Fifteen flat battery cells lie stacked in a mower's case. Something between stack and lid must hold them down and carry the management board. Datum: the middle of the stack's top, x along the cells' 143 mm side.

- The stack is 143 × 176, under a 5 mm foam sheet that should be squeezed by 1.5. The lid's underside is then 25 above the foam.
- The lid's rims reach down inside the case, with inner faces at x −94 and +74, and y ±91. They may locate the part.
- Board: 96 × 60 × 8, centred at (−6, −46). Four M3 stand-offs 8 high, 88 × 52 apart, press into 4.2 mm holes.
- The cells weigh 12 kg; a jolt with the case upside down gives 350 N.
- Leads need room above the board.
- 300 a year.

The lid can hold down whatever stands under it, so the part only has to pass that force on. It is a shallow channel: a plate on the foam, with two flanges that stand up 25 mm and meet the lid. It needs no screws of its own.

The plate is 2 mm DC01, 143 × 166 mm between the bends. A jolt of 350 N spread over it gives 350 × 166 / 8 = 7.3 N m, or 76 MPa.

Above the bends the flanges lengthen to 167.5 mm, past the ends of the plate, and reach from rim to rim with 0.5 mm of play at each end. So the lid stops the clamp from creeping along the case. Their upper corners are rounded to 3 mm.

Four 4.2 mm holes take the stand-offs. They end flush with the plate's underside, so their 8 mm include the plate. With the board that comes to 16 mm, which leaves 9 mm under the lid for the leads.

The model, in CadQuery:

```python
"""Cell clamp. The lid presses it onto the stack of cells, and its flanges reach from rim to rim; it carries the management board.
z = 0 is the plate's underside, 3.5 above the top of the stack."""

import cadquery as cq

SIDES = (-1, 1)
CLINCH = {3: (4.2, 6.3, 1.5), 4: (5.4, 7.9, 2), 5: (6.4, 8.7, 2), 6: (8.7, 11, 4)}  # hole, body, height
BATTERY_L = 175
BATTERY_TOP = 420
BATTERY_T = 1
BATTERY_LOW, FLOOR_T, LID_T, LID_PLAY = 154, 2, 2, 0.25
RIM_X = BATTERY_L / 2 - BATTERY_T - LID_PLAY - LID_T  # inside the rims of the lid
CELLS = 15
CELL_L = 143
CELL_T = 15
CELL_X = 10
FOAM_T = 5
SEPARATOR_T = 0.25
CLAMP_T, CLAMP_HALF, CLAMP_SQUEEZE, CLAMP_PLAY = 2, 83, 1.5, 0.5
GUARD_AT = (-6, -46)
GUARD_L = 96
GUARD_W = 60
GUARD_SCREWS = [(a * (GUARD_L / 2 - 4), b * (GUARD_W / 2 - 4)) for a in SIDES for b in SIDES]
CELL_Z, CELL_PITCH = BATTERY_LOW + FLOOR_T + FOAM_T, CELL_T + SEPARATOR_T
STACK_H = CELLS * CELL_PITCH - SEPARATOR_T
STACK_TOP = CELL_Z + STACK_H
CLAMP_Z = STACK_TOP + FOAM_T - CLAMP_SQUEEZE
UP = (True, True, False)

t, reach = CLAMP_T, RIM_X - CLAMP_PLAY
height = BATTERY_TOP - LID_T - CLAMP_Z - 2 * t

# the plate with its two bends, and the feet of the flanges
inside = (
    cq.Workplane("XY", origin=(0, 0, t))
    .box(CELL_L, 2 * (CLAMP_HALF + t), 3 * t, centered=UP)
    .edges("|X and <Z")
    .fillet(t)
)
channel = (
    cq.Workplane("XY")
    .box(CELL_L, 2 * (CLAMP_HALF + 2 * t), 4 * t, centered=UP)
    .edges("|X and <Z")
    .fillet(2 * t)
    .cut(inside)
)

# the flanges, wider than the plate above their feet
flanges = (
    cq.Workplane("XY", origin=(-CELL_X, 0, 4 * t))
    .pushPoints([(0, s * (CLAMP_HALF + 1.5 * t)) for s in SIDES])
    .box(2 * reach, t, height - 2 * t, centered=UP)
    .edges("|Y and >Z")
    .fillet(3)
)

screw_holes = (
    cq.Workplane("XY", origin=(*GUARD_AT, 0))
    .pushPoints(GUARD_SCREWS)
    .circle(CLINCH[3][0] / 2)
    .extrude(t)
)

result = channel.union(flanges).cut(screw_holes)
```
